This part holds the bearings of a driven ball nut on a travelling carriage. The screw's axis lies 70 mm from the carriage's seat. The seat has four M10 threads, 66 mm either side of the axis, in rows 38 mm apart along it. The bearing pair is 100 mm outside and 32 mm wide, and it is backed by a 1.5 mm shim, which is peeled until the motor plate nips the pair by 0.05 mm; the nut, 82 mm in diameter, must pass on through. A motor plate closes the bearing end and a bracket lies on the other end, 68 mm away. Eight M6 screws on a 116 mm circle clamp both to the housing. A sheet cover is screwed to one side with one M6 screw, level with the axis and 34 mm from the bearing end, and on some a small switch flag to the top with two M5 screws, 8 and 23 mm from the bracket's end and 45 mm to the right of the axis, seen from the bearing end. Thrust reaches 2 kN either way. We need 120 a year.

Thrust at 70 mm above the seat makes 140 N·m. Across rows 38 mm apart that lifts one row with 3.7 kN, well within two M10 screws. What matters more is a true bearing seat, so I mill the housing from one S355 block, 160 x 140 x 68 mm.

The 100 mm seat is bored 32.5 mm deep, for bearing and peeled shim. The rest is 92 mm, which leaves a 4 mm shoulder and lets the nut through with 5 mm all round. A pair of full width takes a shim peeled to 0.55 mm and so stands 0.05 mm proud for the motor plate to nip; a narrower one takes a thicker shim. A seat with room for the whole shim would be too deep: pair and unpeeled shim come to 33.5 mm at most, so the motor plate would miss its 0.05 mm nip by at least that much, and by more with bearings that are narrow within their tolerance. The pair could then shift at each reversal of thrust.

Eight 6.6 mm holes run the whole length, so the same screws clamp plate, housing and bracket. They leave 4.7 mm of wall to the bearing. The M10 screws go down through the full height, outside that ring, with their heads sunk 11 mm.

An M6 thread in each side lets the cover go on for either hand. It sits between the two M10 rows, so it misses their holes. The two M5 threads for the flag are in every housing, which keeps one part number.

The part in FreeCAD (millimetres):

```python
"""Nut housing.

The origin is on the screw's axis, which runs along X. The carriage's seat is at z = -70, the bearing end at x = -25 and the bracket's end at x = 43.
"""

import math
import FreeCAD as App
import Part
from FreeCAD import Vector

HOUSING_BACK, HOUSING_FRONT, HOUSING_Y, HOUSING_Z, HOUSING_BORE = -25, 43, 80, 70, 92
HOUSING_FEET = [(x, y) for x in (-10, 28) for y in (-66, 66)]
TIE_PCD, TIES = 116, 8  # the ring of bolts that clamps the housing between bracket and motor plate
NUT_BEARING_D, NUT_BEARING_W, SHIM_ROOM = 100, 32, 0.5  # pair of 71914, and room for a 1.5 shim that is peeled until the motor plate nips the pair by 0.05
MOTOR_PLATE_T = 15
COVER_SCREW_X = (HOUSING_BACK - MOTOR_PLATE_T / 2, 9)  # in the motor plate's end and the housing's side
FLAG_X = 35
FLAG_SCREWS = [(-15, -45), (0, -45)]
X, Y, Z = Vector(1, 0, 0), Vector(0, 1, 0), Vector(0, 0, 1)
COARSE = {4: 0.7, 5: 0.8, 6: 1, 8: 1.25, 10: 1.5, 12: 1.75, 14: 2, 20: 2.5}
CLEAR = {4: 4.5, 5: 5.5, 6: 6.6, 8: 9, 10: 11, 12: 13.5, 14: 16, 20: 22}
COUNTERBORE = {6: 11, 8: 15, 10: 18}
POINT = 118  # of the drills


def sin(degrees):
    return math.sin(math.radians(degrees))


def cos(degrees):
    return math.cos(math.radians(degrees))


def tan(degrees):
    return math.tan(math.radians(degrees))


def reach(a, length, angle):
    return a[0] + length * cos(angle), a[1] + length * sin(angle)


def rod(d, points, way, length):
    return [Part.makeCylinder(d / 2, length, p, way) for p in points]


def drill(d, points, way, depth, blind=False):
    """Holes from points on the surface; a blind one ends in the drill's point."""
    tools = rod(d, points, way, depth)
    if blind:
        tools += [Part.makeCone(d / 2, 0, d / 2 / tan(POINT / 2), p + way * depth, way) for p in points]
    return tools


def tap(size, points, way, depth, blind=False):
    pitch = COARSE[size]
    tools = drill(round(size - pitch + 0.01, 1), points, way, depth + 3 * pitch * blind, blind)
    return tools + rod(size, points, way, depth)


def bore(d, point, way, depth, lead_in=0):
    """A milled round seat."""
    tools = rod(d, [point], way, depth)
    if lead_in:
        tools.append(Part.makeCone(d / 2 + lead_in, d / 2, lead_in, point, way))
    return tools


def counterbore(size, points, way, depth, sunk):
    """For ISO 4762."""
    tools = drill(CLEAR[size], points, way, depth)
    for point in points:
        tools += bore(COUNTERBORE[size], point, way, sunk)
    return tools


def on(axis, level, points):
    """Points of a sketch, in the plane at that level along the axis."""
    return [Vector(*{"X": (level, a, b), "Y": (a, level, b), "Z": (a, b, level)}[axis]) for a, b in points]


HOUSING_TIES = [reach((0, 0), TIE_PCD / 2, (i + 0.5) * 360 / TIES) for i in range(TIES)]
HOUSING_SUNK = 11

length = HOUSING_FRONT - HOUSING_BACK
housing = Part.makeBox(length, 2 * HOUSING_Y, 2 * HOUSING_Z, Vector(HOUSING_BACK, -HOUSING_Y, -HOUSING_Z))
cuts = bore(HOUSING_BORE, Vector(HOUSING_BACK, 0, 0), X, length)
cuts += bore(NUT_BEARING_D, Vector(HOUSING_BACK, 0, 0), X, NUT_BEARING_W + SHIM_ROOM, lead_in=1)
cuts += drill(CLEAR[6], on("X", HOUSING_FRONT, HOUSING_TIES), -X, length)
cuts += counterbore(10, on("Z", HOUSING_Z, HOUSING_FEET), -Z, 2 * HOUSING_Z, HOUSING_SUNK)
for side in (1, -1):
    cuts += tap(6, [Vector(COVER_SCREW_X[1], side * HOUSING_Y, 0)], Y * -side, 12, blind=True)
cuts += tap(5, [Vector(FLAG_X + x, y, HOUSING_Z) for x, y in FLAG_SCREWS], -Z, 10, blind=True)
for tool in cuts:
    housing = housing.cut(tool)

result = housing.removeSplitter()
Part.show(result)
```
